Behind the round front wall of a toy robot, a 20 mm speaker and a microphone need a carrier that sends the sound out through a grille. Taking the robot's vertical axis and its inner floor as datum, the carrier stands in a slot 1.9 mm thick and 26.3 mm wide, centred 51.8 mm from the axis, whose posts rise 9 mm and leave 24 mm free between them; the wall's inside has a radius of 56.2 mm and leans in 1°, the grille is 20.4 mm wide from 3.5 to 30.7 mm up, and stops on the wall hold the carrier down 28.35 mm up, about 12.6 mm either side of the middle, each with a tooth that reaches down behind the carrier to 23 mm up, its face 50.8 mm from the axis. The speaker, on a 1 mm foam ring with a 14 mm opening, is centred 14.5 mm up and the microphone's 6.8 mm silicone boot 30 mm up; 20,000 a year.

Sound from a speaker's back cancels that from its front unless something parts them. The baffle is a 1.6 mm plate with a rim on its front that closes the space up to the wall. It is injection moulded in ABS, without slides.

The rim is 1.2 mm thick and encloses 21 x 30.8 mm, so the whole grille lies inside it. Its edge follows the curved wall 0.2 mm away, close enough to part the air and loose enough to assemble.

At the back, a collar 2.5 mm deep centres the speaker on its foam ring, behind a 14 mm sound hole. The microphone's hole is 6.4 mm, so the 6.8 mm boot grips in it without glue.

The plate is 26 mm wide up to shoulders 28 mm above the floor. Its edges slide into the slot, with chamfered lower corners to find the way, and the stops above the shoulders keep it there, with their teeth 0.2 mm behind it so that it can't tip back from the wall. It needs no screws.

The model, in build123d:

```python
"""Baffle. Y is up from the floor and Z points to the wall, from the plate's back, 51 mm from the robot's axis. The heights named _Z count from the ground, 16 mm under the floor."""

import functools
import math
from build123d import *

WALL = 2.2
RIB = 1.2
SKIN_DRAFT = 1  # the outer wall leans in by this
RIB_DRAFT = 0.6
PLAY = 0.1
LEAD_IN = 0.4
ROOT_R = 0.6  # in the corners at the roots of ribs and bosses
SKIRT_R, SKIRT_Z = 58.4, 16.5
SHOULDER_R = 27.5
CROWN_R, CROWN_Z = 97, 90.5
FLOOR_Z = 16
PANEL_X = 51
PANEL_T = 1.6
PANEL_W = 26
PANEL_SHOULDER_Z = 44
CHAMBER_W, CHAMBER_Z0, CHAMBER_Z1, CHAMBER_R = 21, 18.9, 49.7, 4
SPEAKER_D = 20
SPEAKER_Z = 30.5
SOUND_HOLE_D = 14
COLLAR_H = 2.5
MIC_D, MIC_Z = 6.8, 46
MIC_GRIP = 0.4
CUT = Mode.SUBTRACT


def lean(height, draft=RIB_DRAFT):
    return abs(height) * math.tan(math.radians(draft))


def post(places, root, tip, d, mode=Mode.ADD, draft=RIB_DRAFT):
    """Drafted bosses or cored holes along Z, d across at their tip."""
    radii = (d / 2 + lean(tip - root, draft), d / 2)
    with Locations(*[(x, y, (root + tip) / 2) for x, y in places]):
        Cone(*(radii if tip > root else radii[::-1]), abs(tip - root), mode=mode)


def round_roots(z=None):
    """Rounds the corners that the last feature made with the piece, or with the face at height z that it stands on."""
    fillet(edges(Select.NEW) if z is None else edges(Select.LAST).filter_by_position(Axis.Z, *about(z, PLAY)), ROOT_R)


def about(middle, size):
    return middle - size / 2, middle + size / 2


def upright(r, z, turn=0):
    """The place of a plate that stands at radius r and faces outward; its Y is up."""
    return Rot(0, 0, turn) * Plane((r, 0, z), x_dir=(0, 1, 0), z_dir=(1, 0, 0)).location


@functools.cache
def dome(inset=0):
    """The body's outline turned about Z, or the surface so far inside it."""
    with BuildPart() as body:
        with BuildSketch(Plane.XZ) as outline:
            Polygon((0, SKIRT_Z), (SKIRT_R - inset, SKIRT_Z), (SKIRT_R - inset - lean(CROWN_R, SKIN_DRAFT), SKIRT_Z + CROWN_R), (0, SKIRT_Z + CROWN_R), align=None)
            with Locations((0, CROWN_Z - CROWN_R)):
                Circle(CROWN_R - inset, mode=Mode.INTERSECT)
            fillet(outline.vertices().sort_by(Axis.X)[-2], SHOULDER_R - inset)
        revolve(axis=Axis.Z)
    return body.part


def panel(inner, outer):
    """A plate that stands in the base's slots, with a rim that follows the shell's inside. Its Y is up from the base's floor"""
    down = Pos(0, -FLOOR_Z)
    with BuildPart() as plate:
        extrude(Pos(0, 0, PANEL_T) * down * outer, amount=SKIRT_R - PANEL_X - WALL, taper=SKIN_DRAFT)
        extrude(Pos(0, 0, PANEL_T) * down * inner, amount=SKIRT_R - PANEL_X - WALL, taper=-SKIN_DRAFT, mode=CUT)
        add(upright(PANEL_X, FLOOR_Z).inverse() * Rot(0, 0, 180) * dome(WALL + 2 * PLAY), mode=Mode.INTERSECT)
        with BuildSketch() as outline:
            Rectangle(PANEL_W, PANEL_SHOULDER_Z - FLOOR_Z, align=(Align.CENTER, Align.MIN))
            chamfer(outline.vertices().group_by(Axis.Y)[0], 2 * LEAD_IN)
            add(down * outer)
        extrude(amount=PANEL_T)
        fillet(plate.faces().filter_by(Plane.XY).group_by(Axis.Z)[1].sort_by(SortBy.AREA)[-1].edges(), ROOT_R)
    return plate.part


def chamber_outline(grow=0):
    with BuildSketch() as outline:
        with Locations((0, (CHAMBER_Z0 + CHAMBER_Z1) / 2)):
            RectangleRounded(CHAMBER_W + 2 * grow, CHAMBER_Z1 - CHAMBER_Z0 + 2 * grow, CHAMBER_R + grow)
    return outline.sketch


with BuildPart() as baffle:
    add(panel(chamber_outline(), chamber_outline(RIB)))
    with BuildSketch():
        with Locations((0, SPEAKER_Z - FLOOR_Z)):
            Circle(SPEAKER_D / 2 + PLAY + RIB)
    extrude(amount=-COLLAR_H)
    round_roots(0)
    post([(0, SPEAKER_Z - FLOOR_Z)], -COLLAR_H, 0, SPEAKER_D + 2 * PLAY, CUT, 3)
    with BuildSketch():
        with Locations((0, SPEAKER_Z - FLOOR_Z)):
            Circle(SOUND_HOLE_D / 2)
        with Locations((0, MIC_Z - FLOOR_Z)):
            Circle((MIC_D - MIC_GRIP) / 2)
    extrude(amount=PANEL_T + ROOT_R, mode=CUT)

result = baffle.part
```
